To set a robot's turning axis to zero, a sprung feeler must find a notch in the turning part, and this block holds the feeler's cartridge. Take the turning axis and the top of the base's lug as datums. The notch faces outward at radius 307, 138 mm up, and the cartridge's seat must lie 45 mm outside it. The cartridge screws in with M16 x 1.5 and has a 30 mm head; with its feeler it stands 18.2 mm out of the seat. Turning parts sweep out to radius 317, and others pass above 165 mm. The lug offers two M8 threads, 18 mm deep, at radius 340, 25 either side of the notch's line. The cartridge needs a dust cover. Forces are those of a hand and a light spring. 300 a year.

Nothing here is strained, so position and cheap making decide. A length of 50.8 x 76.2 mm 6061 bar, sawn to 162, needs only drilling, reaming and tapping on the mill. Its inner face stands at radius 320, 3 mm clear of what turns past, and its top stays 3 mm under the parts above.

The cartridge's seat belongs at 307 + 45 = 352. The bar reaches out to 370.8, so I sink a 34 mm spot face 18.8 deep. That hides the cartridge's head inside the block and lets a flat plate cover it, on four M6 threads in the outer face. The M16 thread is full for 14 mm, and a plain core hole carries on to the inner face.

Two M8 screws hold the block down. Their heads sit in deep counterbores, 75 above the lug, so that screws of 90 mm do instead of ones as tall as the block.

The screws alone don't place the block well enough: their 9 mm holes let it slide 0.5 mm either way, and twist. The notch lies 33 mm in from the screws' line, so slide and twist together shift the feeler there by up to 0.83 mm either way. Taken off and put back on screws alone, the block can move the zero by 1.7 mm at the notch, which is 17 mm at the robot's reach of 3,200.

So a dowel and a diamond pin of 5 x 20 place it. Its underside has two 5 mm holes for them, reamed 11 deep at radius 340, 12 either side of the notch's line, and I ask the base's designer for the same two in the lug. The diamond pin bears square to the line between the two, and stops the twist. With 0.02 mm of play at each pin, the zero moves by at most 0.02 + 33 x 0.04 / 24 = 0.075 mm at the notch, or 0.8 mm at full reach.

CAD program (CadQuery, mm):

```python
"""Gauge block."""

import cadquery as cq

PITCH = {3: 0.5, 4: 0.7, 5: 0.8, 6: 1, 8: 1.25, 10: 1.5, 12: 1.75, 16: 2, 20: 2.5, 24: 3}
CLEAR = {3: 3.4, 4: 4.5, 5: 5.5, 6: 6.6, 8: 9, 10: 11, 12: 13.5, 16: 17.5, 20: 22, 24: 25}

GAUGE_REACH = 45


def corners(x, y, z, centre=(0, 0)):
    return [(centre[0] + i * x, centre[1] + j * y, z) for i in (-1, 1) for j in (-1, 1)]


TURN_CASE_SCREWS = (586, 48)
GAUGE_LEVEL = 138
CAM_W = 26
CAM_RIM = TURN_CASE_SCREWS[0] / 2 + 1 + CAM_W / 2
GAUGE_BLOCK = (320, 370.8, -38.1, 38.1, 162)
GAUGE_SEAT = CAM_RIM + GAUGE_REACH
GAUGE_COVER_SCREWS = corners(26, 33, 0, (0, 116))
GAUGE_BLOCK_DOWELS = [(340, y, 0) for y in (-12, 12)]  # a dowel and a diamond pin 5 x 20 place the block on the lug

x0, x1, y0, y1, height = GAUGE_BLOCK

block = cq.Workplane("XY").box(x1 - x0, y1 - y0, height, centered=False).translate((x0, y0, 0))

# screws down into the lug
block = (
    block.copyWorkplane(cq.Workplane("XY", origin=(0, 0, height)))
    .pushPoints([(340, y) for y in (-25, 25)])
    .cboreHole(CLEAR[8], 15, height - 75)
)

# gauge seat and its M16 x 1.5 thread
block = (
    block.copyWorkplane(cq.Workplane("YZ", origin=(x1, 0, GAUGE_LEVEL)))
    .hole(34, x1 - GAUGE_SEAT)
    .copyWorkplane(cq.Workplane("YZ", origin=(GAUGE_SEAT, 0, GAUGE_LEVEL)))
    .cboreHole(16 - 1.5, 16, 14, GAUGE_SEAT - x0)
)

# M6 cover threads, drilled three pitches deeper
block = (
    block.copyWorkplane(cq.Workplane("YZ", origin=(x1, 0, 0)))
    .pushPoints(GAUGE_COVER_SCREWS)
    .cboreHole(6 - PITCH[6], 6, 10, 10 + 3 * PITCH[6])
)

# reamed dowel holes, chamfered at the mouth
block = (
    block.copyWorkplane(cq.Workplane("XY"))
    .pushPoints(GAUGE_BLOCK_DOWELS)
    .circle(5 / 2)
    .cutBlind(11)
    .faces("<Z")
    .edges(cq.selectors.RadiusNthSelector(0))
    .chamfer(0.4)
)

result = block
```
